Holds the two bearings of a robot's wheel axle on the outside of its hull.

- Datum: axle's axis, on the hull's outer face; z runs out to the wheel.
- Hull: 3 mm sheet, with a 40.2 mm hole on the axis and four 4.5 mm holes on a 52 mm circle, reached from inside.
- Bearings: 6202 (15 x 35 x 11 mm), at z 1.6 to 12.6 and 29 to 40, pressed on the axle against a collar between them. They must be held both ways, and go in together with the axle.
- Wheel hub: a 21 mm sleeve starts at z 40 and widens to 30 mm at z 44. The rim leaves 100 mm diameter free round the housing.
- Load at the tyre, 66 mm out: 122 N upward, and 98 N sideways at the floor, 111 mm below the axis.
- Load at the axle's inner end: up to 405 N from a gear at z -35 and 419 N from a belt at z -18.4, both across the axis.
- Indoor dust; 40 a year.

Everything here is round and concentric, so I turn it from 6061-T6 bar and drill four holes, later threaded M4, in the flange.

A 40 mm spigot, 2.5 mm long, centres the housing in the hull and stays within the 3 mm sheet. The 62 mm flange is 8 mm thick, enough thread for screws from inside.

The 35 mm bore is open toward the hull. Axle and bearings slide in from there until the outer bearing meets a lip at z 40; a circlip in a 37 mm groove shuts them in. The lip's 30 mm bore lets the hub's sleeve through, and the housing ends at z 42, 2 mm short of the hub's shoulder.

If all loads act one way, the outer bearing sees (122 × 58.9 + 98 × 111 + 405 × 42.1 + 419 × 25.5)/27.4 = 1,670 N. The 44 mm barrel then bends with 1,670 N × 26.5 mm = 44 N·m at the flange: 44,000/5,015 = 9 MPa. Its 4.5 mm wall is there to keep the bore round.

CAD program (CadQuery, mm):

```python
"""Bearing housing."""

import cadquery as cq

BEARING_D = 35
INNER_Z = 1.6
LIP_D = 30
LIP_T = 2
GROOVE_D = 37  # DIN 472, 35 x 1.5
HOUSING_D, FLANGE_D, FLANGE_T, SPIGOT_D, SPIGOT_L, ROVER_LIP = 44, 62, 8, 40, 2.5, 40


def turned(points):
    """Revolves an outline of (diameter, z) about z."""
    profile = [(0, points[0][1]), *[(d / 2, z) for d, z in points], (0, points[-1][1])]
    return cq.Workplane("XZ").polyline(profile).close().revolve(360, (0, 0, 0), (0, 1, 0))


def bearing_bore(lip):
    """Seat for two 6202 bearings between a lip and a circlip."""
    return turned([
        (BEARING_D + 1, -SPIGOT_L), (BEARING_D, 0.5 - SPIGOT_L),
        (BEARING_D, 0), (GROOVE_D, 0), (GROOVE_D, INNER_Z), (BEARING_D, INNER_Z),
        (BEARING_D, lip), (LIP_D, lip), (LIP_D, lip + LIP_T),
    ])


HOUSING = [(SPIGOT_D - 1, -SPIGOT_L), (SPIGOT_D, 0.5 - SPIGOT_L), (SPIGOT_D, 0), (FLANGE_D - 1, 0), (FLANGE_D, 0.5), (FLANGE_D, FLANGE_T - 0.5), (FLANGE_D - 1, FLANGE_T),
           (HOUSING_D, FLANGE_T), (HOUSING_D, ROVER_LIP + LIP_T - 1), (HOUSING_D - 2, ROVER_LIP + LIP_T)]

flange_holes = cq.Workplane("XY").polarArray(52 / 2, 45, 360, 4).circle(4 / 2).extrude(FLANGE_T)

housing = turned(HOUSING).cut(bearing_bore(ROVER_LIP)).cut(flange_holes)

result = housing
```
